This is the roof of a reticle pod's shell, from which a full pod of 45 N hangs when someone carries it in one hand, so its own weight counts. Heights are from the shell's underside, x and y from its centre: four posts, 13 mm square with 3 mm outer corners, end at z = 160 mm with their axes, and an M3 hole in each, at (±91.5, ±91.5); four panes, 2 mm thick, 175.6 mm wide and centred 95 mm out, rise 2.8 mm higher and must be sealed in; a cassette reaches z = 158.3 mm. On top sits a bridge handle with M6 inserts at (0, ±56), and below hangs a retainer's bracket, 52 mm wide, between y = -93.5 and -84 mm, with blind M3 holes 7.5 mm deep at (±11, -89). No unfiltered air may enter, static must drain into the posts, and 100 a year are used at 18 to 25 °C in ISO class 5, wiped with deionised water.

The roof should be light, yet thick enough at its rim to take posts, panes and bracket. I mill it from dissipative polycarbonate, 196 mm square and 13 mm thick, and hollow it from below by 7 mm over 182 × 166 mm. That removes about 0.21 litres, or 250 g.

The hollow also makes room for the handle's screws. An M6 button head with its sealing washer hangs 3.3 + 1.6 = 4.9 mm down; under a flat roof the rear one would reach z = 155.1 mm and strike the cassette.

Carried in the middle between posts 183 mm apart, 45 N bend the roof with about 2,060 N·mm. The 6 mm skin alone, less two screw holes, has 917 mm³, so it sees 2.2 MPa.

Grooves 2.3 mm wide and 3 mm deep take the panes and their adhesive. At the front the hollow stops at y = -83 mm, and the bracket hangs from the thick rim. A notch 2 mm deep above it lets M3 × 16 screws reach 5 mm into the bracket.

The part in FreeCAD (millimetres):

```python
"""Shell top. z = 0 is its own underside, 160 mm above the shell's."""

import FreeCAD as App
import Part
from FreeCAD import Vector

SHELL_W = 196
SHELL_INSIDE = 188
TOP_T, TOP_EDGE = 13, 2
TOP_SKIN, TOP_HOLLOW = 6, (182, 166, 25)
POST, POST_R = 13, 3
POST_AT = (SHELL_W - POST) / 2
POSTS = [(sx * POST_AT, sy * POST_AT) for sx, sy in ((1, 1), (-1, 1), (-1, -1), (1, -1))]
PANE_T, PANE_LAP, PANE_PLAY = 2, 2.8, 0.15
PANE_AT = SHELL_INSIDE / 2 + PANE_T / 2
PANE_W = SHELL_W - 2 * POST + 2 * PANE_LAP
GROOVE_W, GROOVE_DEEP = PANE_T + 2 * PANE_PLAY, 3
NOTCH_W, NOTCH_L, NOTCH_R, NOTCH_DEEP = 33, 18, 5, 2  # recess for the retainer's screws
HANGER_SCREWS = [(-11, -89), (11, -89)]
HANDLE_PITCH = 112
HANDLE_M = 6
HANDLE_SCREWS = [(0, -HANDLE_PITCH / 2), (0, HANDLE_PITCH / 2)]
CLEAR = {2.5: 2.9, 3: 3.4, 4: 4.5, 5: 5.5, 6: 6.6}
SINK = 2.24  # ISO 10642 head, in diameters


def rounded_block(width, length, radius, height, center=Vector(0, 0, 0)):
    """Block with round upright edges, centred on its base."""
    corner = center - Vector(width / 2, length / 2, 0)
    block = Part.makeBox(width, length, height, corner)
    upright = [e for e in block.Edges if abs(e.tangentAt(e.FirstParameter).z) > 0.9]
    return block.makeFillet(radius, upright)


def groove():
    """Slot for the pane on the +x side."""
    x0, x1 = PANE_AT - GROOVE_W / 2, PANE_AT + GROOVE_W / 2
    y = PANE_W / 2
    tip = y + GROOVE_W / 2
    outline = Part.Wire([
        Part.LineSegment(Vector(x1, -y, 0), Vector(x1, y, 0)).toShape(),
        Part.Arc(Vector(x1, y, 0), Vector(PANE_AT, tip, 0), Vector(x0, y, 0)).toShape(),
        Part.LineSegment(Vector(x0, y, 0), Vector(x0, -y, 0)).toShape(),
        Part.Arc(Vector(x0, -y, 0), Vector(PANE_AT, -tip, 0), Vector(x1, -y, 0)).toShape(),
    ])
    return Part.Face(outline).extrude(Vector(0, 0, GROOVE_DEEP))


def countersunk(x, y, z):
    """Through hole for an M3 countersunk screw with its head flush at z."""
    hole_r, head_r = CLEAR[3] / 2, 3 * SINK / 2
    sink = head_r - hole_r  # 90 degree head
    hole = Part.makeCylinder(hole_r, z - sink, Vector(x, y, 0))
    head = Part.makeCone(hole_r, head_r, sink, Vector(x, y, z - sink))
    return hole.fuse(head)


top = rounded_block(SHELL_W, SHELL_W, POST_R, TOP_T)
top = top.makeFillet(TOP_EDGE, [e for e in top.Edges if e.CenterOfMass.z > TOP_T - 0.01])

top = top.cut(rounded_block(*TOP_HOLLOW, TOP_T - TOP_SKIN))

for i in range(4):
    top = top.cut(groove().rotated(Vector(0, 0, 0), Vector(0, 0, 1), 90 * i))

notch_at = Vector(0, -SHELL_W / 2, TOP_T - NOTCH_DEEP)
top = top.cut(rounded_block(NOTCH_W, 2 * NOTCH_L, NOTCH_R, NOTCH_DEEP, notch_at))

for x, y in POSTS:
    top = top.cut(countersunk(x, y, TOP_T))
for x, y in HANGER_SCREWS:
    top = top.cut(countersunk(x, y, TOP_T - NOTCH_DEEP))
for x, y in HANDLE_SCREWS:
    top = top.cut(Part.makeCylinder(CLEAR[HANDLE_M] / 2, TOP_T, Vector(x, y, 0)))

result = top
Part.show(result)
```
